Design the left half of a handheld-style meter housing that stands over a cart's handlebar; 30 a year. Coordinates are (forward, up) from the bar's middle, and the halves meet on the cart's middle plane.

- Right half: 5.6 pegs, 2 long, at (-28, 27) and (127, 65). It has pilots for 2.9 x 19 screws there and at (58, 71) and (84, 74).
- Stand: a tongue 10 thick, centred between the halves, held by the last two screws.
- Key strip: 58 x 17 with round ends, on a flange 5 larger; its face is at (36, 86), leaning 23 degrees toward the operator. Behind it is a 20 x 62 board.
- Display: 44 x 20 x 5, of which 36 x 15 is seen; its face is 2.5 behind (85, 102), leaning 72 degrees.
- A 4 mm lead leaves at the front end, (151, 63).

A thumb presses with up to 30 N. Printed parts vary by a few tenths. Indoor dust.

Splitting the housing along its middle lets strip, board, display and tongue be laid into one half and trapped by the other. The half shell therefore has half of every seat: a groove for the strip's flange, a pocket for the display behind its window, a slot for the tongue and half the lead's hole.

The body curves from the keys up to the display and down to the lead. The wall is 2.5, with solid bosses round the four screws.

All four screw heads sit in 6.2 bores, 8 from the middle plane. So one length of screw serves everywhere, and 2.8 mm of wall lies under the heads at the tongue.

For the pegs, the socket at the rear is 6.0 and locates; the one in front is 6.6, so that a print which is slightly long still closes.

The tongue's slot has such room too: it is 5.2 deep in this half, and I ask the right half's designer for the same. At 5 in each half it would be just 10 for a tongue of 10, and a tongue that prints a few tenths thick would hold the halves apart and let dust in. With 10.4 between them the halves close, and the two screws draw their bosses onto the tongue.

Such curves and undercuts would need a costly mould. At this number I print it in PA12 powder, dyed black.

CAD program (CadQuery, mm):

```python
"""Left meter shell."""

import math
import cadquery as cq

SEAM = (0.8, 0.5)
TONGUE_T = 10
TONGUE_PLAY = 0.2  # in each half, so that a thick print doesn't hold them apart
METER_ROWS = [(-42, 10, 52, 48, 24, 4), (-23, 33, 45, 42, 25, 4), (6, 55, 33, 40, 26, 4), (34, 69, 25, 41, 28, 4),
              (65, 79, 10, 47, 29, 4), (97, 80, -6, 48, 29, 4), (122, 74, -18, 38, 31, 3), (151, 63, -22, 32, 32, 2.2)]  # y, z, slope, wide, high, fullness
METER_WALL, METER_LEAD_D = 2.5, 4
METER_SCREWS, TONGUE_SCREWS = [(-28, 27), (127, 65)], [(58, 71), (84, 74)]
KEYS = cq.Location((0, 36, 86), (23, 0, 0))
STRIP = (58, 17)
KEY_BOARD = (20, 62)
KEY_BOARD_CORNER = 5
POD, POD_SIZE, POD_WINDOW = cq.Location((0, 85, 102), (72, 0, 0)), (54, 28, 24), (36, 15)
POD_BEZEL, POD_SEAM, NOSE_SEAM = (44, 21, 0.6), 6, 10
DISPLAY = (44, 20, 5)


def polar(r, angle):
    return r * math.cos(math.radians(angle)), r * math.sin(math.radians(angle))


def across(y, z, slope):
    """The plane across the meter's body at a row."""
    return cq.Plane(origin=(0, y, z), xDir=(1, 0, 0), normal=(0, *polar(1, slope)))


NOSE = across(*METER_ROWS[-1][:3])


def full_oval(wide, high, fullness):
    """An oval that is an ellipse at fullness 2, and nearly a rectangle at 6."""
    rays = [polar(1, 15 * k) for k in range(13)]
    points = [(x * wide / 2 * r, y * high / 2 * r) for x, y in rays for r in [(abs(x) ** fullness + abs(y) ** fullness) ** (-1 / fullness)]]
    half = cq.Edge.makeSpline([cq.Vector(x, y, 0) for x, y in points], tangents=[cq.Vector(0, 1, 0), cq.Vector(0, -1, 0)])
    outline = cq.Wire.combine([half, half.mirror("XZ")])[0]
    return cq.Face.makeFromWires(outline).clean()  # joins the halves into one smooth edge


def meter_body(inset=0):
    """The curved body of the meter, or the room that lies inset inside it."""
    sections = []
    for k, (y, z, slope, wide, high, fullness) in enumerate(METER_ROWS):
        closed = {0: inset, len(METER_ROWS) - 1: -inset}.get(k, 0)
        place = cq.Location(across(y, z, slope)) * cq.Location((0, 0, closed))
        sections.append(full_oval(wide - 2 * inset, high - 2 * inset, fullness).moved(place).outerWire())
    return cq.Workplane(obj=cq.Solid.makeLoft(sections))


def rounded_block(wide, high, deep, corner, z=0):
    """A block with rounded upright edges, from z up or down by deep."""
    return cq.Workplane("XY", origin=(0, 0, z)).rect(wide, high).extrude(deep).edges("|Z").fillet(corner)


def tongue_outline(play=0):
    corners = [(y, z - 14) for y, z in TONGUE_SCREWS] + TONGUE_SCREWS[::-1]
    return cq.Workplane("YZ").polyline(corners).close().offset2D(4.5 + play, "arc")


def pod():
    """The display's housing, with the seam of its bezel."""
    wide, high, deep = POD_SIZE[0], POD_SIZE[1] + 6, POD_SIZE[2]
    seam = (
        cq.Workplane("XY", origin=(0, 0, deep - POD_SEAM))
        .rect(wide, high)
        .extrude(SEAM[0])
        .cut(rounded_block(wide - 2 * SEAM[1], high - 2 * SEAM[1], SEAM[0], 3 - SEAM[1], deep - POD_SEAM))
    )
    return cq.Workplane("XY").box(wide, high, deep, centered=(True, True, False)).edges().fillet(3).cut(seam)


def meter_case():
    """Both shells as one."""
    # seam round the nose
    nose_seam = (
        cq.Workplane(NOSE)
        .workplane(offset=-NOSE_SEAM)
        .circle(METER_ROWS[-1][3])
        .extrude(SEAM[0] / 2, both=True)
        .cut(meter_body(SEAM[1]))
    )
    key_pad = (
        cq.Workplane("XY", origin=(0, 0, -1.5))
        .slot2D(STRIP[0] + 10, STRIP[1] + 10, 90)
        .extrude(-9, taper=-8)
    )
    case = (
        meter_body()
        .cut(nose_seam)
        .union(pod().val().moved(POD * cq.Location((0, -3, -POD_SIZE[2]))))
        .union(key_pad.val().moved(KEYS))
    )

    # the room inside, less the bosses and the strip's seat
    pod_room = (
        cq.Workplane("XY", origin=(0, -5, -METER_WALL))
        .rect(DISPLAY[0] - 4, POD_SIZE[1] + 5)
        .extrude(-(POD_SIZE[2] - 2 * METER_WALL))
    )
    bosses = cq.Workplane("YZ").pushPoints(METER_SCREWS + TONGUE_SCREWS).circle(4.8).extrude(30, both=True)
    strip_seat = cq.Workplane("XY").rect(50, STRIP[0] + 10).extrude(-8)
    room = (
        meter_body(METER_WALL)
        .union(pod_room.val().moved(POD))
        .cut(bosses)
        .cut(strip_seat.val().moved(KEYS))
    )
    case = case.cut(room)

    for grow, top, foot in ((0.4, 1, -5), (5.4, -3.9, -6.1)):
        slot = (
            cq.Workplane("XY", origin=(0, 0, top))
            .slot2D(STRIP[0] + grow, STRIP[1] + grow, 90)
            .extrude(foot - top)
        )
        case = case.cut(slot.val().moved(KEYS))
    case = case.cut(rounded_block(KEY_BOARD[0] - 3, KEY_BOARD[1] - 2, -3, 2, -6).val().moved(KEYS))
    case = case.cut(rounded_block(KEY_BOARD[0] + 1, KEY_BOARD[1] + 1, -6, KEY_BOARD_CORNER, -7.5).val().moved(KEYS))

    window = cq.Workplane("XY").box(*POD_WINDOW, 3 * METER_WALL)
    bezel = cq.Workplane("XY").rect(*POD_BEZEL[:2]).extrude(-POD_BEZEL[2])
    display = (
        cq.Workplane("XY", origin=(0, 0, -METER_WALL))
        .rect(DISPLAY[0] + 0.4, DISPLAY[1] + 0.4)
        .extrude(-(DISPLAY[2] + 0.2))
    )
    for opening in (window, bezel, display):
        case = case.cut(opening.val().moved(POD))

    case = case.cut(tongue_outline(0.4).extrude(TONGUE_T / 2 + TONGUE_PLAY, both=True))
    return case.cut(cq.Workplane(NOSE).circle(METER_LEAD_D / 2 + 0.2).extrude(-2 * METER_WALL))


METER_SCREW_X = -8
SPIGOT_SEATS = (6, 6.6)

shell = meter_case().intersect(cq.Workplane("YZ").rect(400, 400).extrude(-60))
for (y, z), d in zip(METER_SCREWS, SPIGOT_SEATS):
    shell = shell.cut(cq.Workplane("YZ").center(y, z).circle(d / 2).extrude(-2.3))

screws = cq.Workplane("YZ").pushPoints(METER_SCREWS + TONGUE_SCREWS).circle(3.2 / 2).extrude(METER_SCREW_X)
heads = (
    cq.Workplane("YZ", origin=(METER_SCREW_X, 0, 0))
    .pushPoints(METER_SCREWS + TONGUE_SCREWS)
    .circle(6.2 / 2)
    .extrude(-30)
)

result = shell.cut(screws).cut(heads)
```
